The sprung drive arm of a small indoor robot swings on a pin, and this part hangs that pin from the chassis. It also sets the direction in which the wheel points.

Datum: the chassis' underside, straight above the pin's middle; x along the pin, z up.

- Pin: 10 mm, 74 below the chassis.
- Arm on the pin: 37 wide over its bushes, with an eye of radius 14; it swings 3.8 degrees each way.
- Chassis: M5 threads at (−7, −11) and (7, 11); 4 mm dowels standing out at (7, −12) and (−7, 12). The dowels' distance may differ by 0.1 from that in this part.
- Wheel direction: within 0.2 degrees before the screws are tight.
- Load at the pin: 140 N vertical, 90 N fore and aft, and 110 N along it when the robot is pushed sideways. The wheel stands 67 to one side and 120 ahead, which adds 15 N m about the fore-and-aft line and up to 19 N m about the vertical.
- Lowest point: no more than 92 below the chassis.
- Wet floors; 200 a year.

A U of flat steel bar, 40 × 4, gives both pin supports and the mounting face in two bends. The legs stand 37.6 apart inside, which leaves 0.6 for the arm. They end 14 below the pin, 88 below the chassis.

If one leg takes all 110 N along the pin, it bends with 110 × 70 / (40 × 4² / 6) = 72 MPa; the other loads add about 35. The pin holes and the first dowel hole are drilled and reamed, and the second dowel's slot is milled, in one jig after bending, so the bends' scatter doesn't turn the wheel. The slot mustn't be cut in the flat bar: 0.1 out across the line between the dowels would turn the wheel by 0.2 degrees.

Two round dowel holes would jam when the spacing is 0.1 out. The second is therefore a slot, 6 × 4.05, that points at the first. It gives way along the line between the dowels but not across it. With the first hole at 4.03, the play is (0.03 + 0.05) / 2 over 27.8 mm, or 0.08 degrees. Zinc plating protects it from mop water.

CAD program (FreeCAD, mm):

```python
"""Clevis. It hangs from z = 0; the pin lies along x."""

import FreeCAD as App
import Part
from FreeCAD import Vector

CHASSIS_Z = 100
FLANGED_BUSH_BORE = 10  # shaft diameter
PIVOT_Z = 26
PIVOT_R = 14
PIVOT_D = FLANGED_BUSH_BORE
CLEVIS_T, CLEVIS_IN, CLEVIS_L = 4, 37.6, 40
CLEVIS_SCREWS, CLEVIS_DOWELS, DOWEL = ((-7, -11), (7, 11)), ((7, -12), (-7, 12)), (4, 12)  # the dowels set the wheel's direction
DOWEL_SLOT = (6, DOWEL[0] + 0.05)  # for the second dowel: it points at the first, and takes up the scatter of their distance
CLEAR = {3: 3.4, 4: 4.5, 5: 5.5, 6: 6.6, 8: 9}
UP = Vector(0, 0, 1)
LEFT = Vector(1, 0, 0)


def bore(point, d, depth, way=UP):
    """The tool for a hole that goes in from a point, against the given way."""
    return Part.makeCylinder(d / 2, depth, point, way * -1)


def rounded_block(width, bottom, top, radius):
    """A block along y, with its two upper long edges rounded."""
    block = Part.makeBox(width, CLEVIS_L, top - bottom, Vector(-width / 2, -CLEVIS_L / 2, bottom))
    edges = [
        e for e in block.Edges
        if abs(e.CenterOfMass.z - top) < 1e-4 and abs(abs(e.CenterOfMass.x) - width / 2) < 1e-4
    ]
    return block.makeFillet(radius, edges)


def slot(length, width, depth):
    """A slot along x, centred on the origin, from z = 0 down."""
    r = width / 2
    x = length / 2 - r
    z = -depth
    outline = Part.Wire([
        Part.LineSegment(Vector(-x, -r, z), Vector(x, -r, z)).toShape(),
        Part.Arc(Vector(x, -r, z), Vector(x + r, 0, z), Vector(x, r, z)).toShape(),
        Part.LineSegment(Vector(x, r, z), Vector(-x, r, z)).toShape(),
        Part.Arc(Vector(-x, r, z), Vector(-x - r, 0, z), Vector(-x, -r, z)).toShape(),
    ])
    return Part.Face(outline).extrude(Vector(0, 0, depth))


DOWEL_SLIP = DOWEL[0] + 0.03
CLEVIS_W = CLEVIS_IN + 2 * CLEVIS_T
CLEVIS_DROP = CHASSIS_Z - PIVOT_Z
CLEVIS_HOLES, CLEVIS_DOWEL_HOLES = ([Vector(x, y, 0) for x, y in spots] for spots in (CLEVIS_SCREWS, CLEVIS_DOWELS))
DOWEL_LINE = CLEVIS_DOWEL_HOLES[1] - CLEVIS_DOWEL_HOLES[0]

t = CLEVIS_T
bottom = -CLEVIS_DROP - PIVOT_R
# the inside radius of the bends is one thickness
clevis = rounded_block(CLEVIS_W, bottom, 0, 2 * t).cut(rounded_block(CLEVIS_IN, bottom, -t, t))

for point in CLEVIS_HOLES:
    clevis = clevis.cut(bore(point, CLEAR[5], t))
clevis = clevis.cut(bore(CLEVIS_DOWEL_HOLES[0], DOWEL_SLIP, t))

dowel_slot = slot(*DOWEL_SLOT, t)
dowel_slot.Placement = App.Placement(CLEVIS_DOWEL_HOLES[1], App.Rotation(Vector(1, 0, 0), DOWEL_LINE))
clevis = clevis.cut(dowel_slot)

clevis = clevis.cut(bore(Vector(CLEVIS_W / 2, 0, -CLEVIS_DROP), PIVOT_D, CLEVIS_W, LEFT))

result = clevis.removeSplitter()
Part.show(result)
```
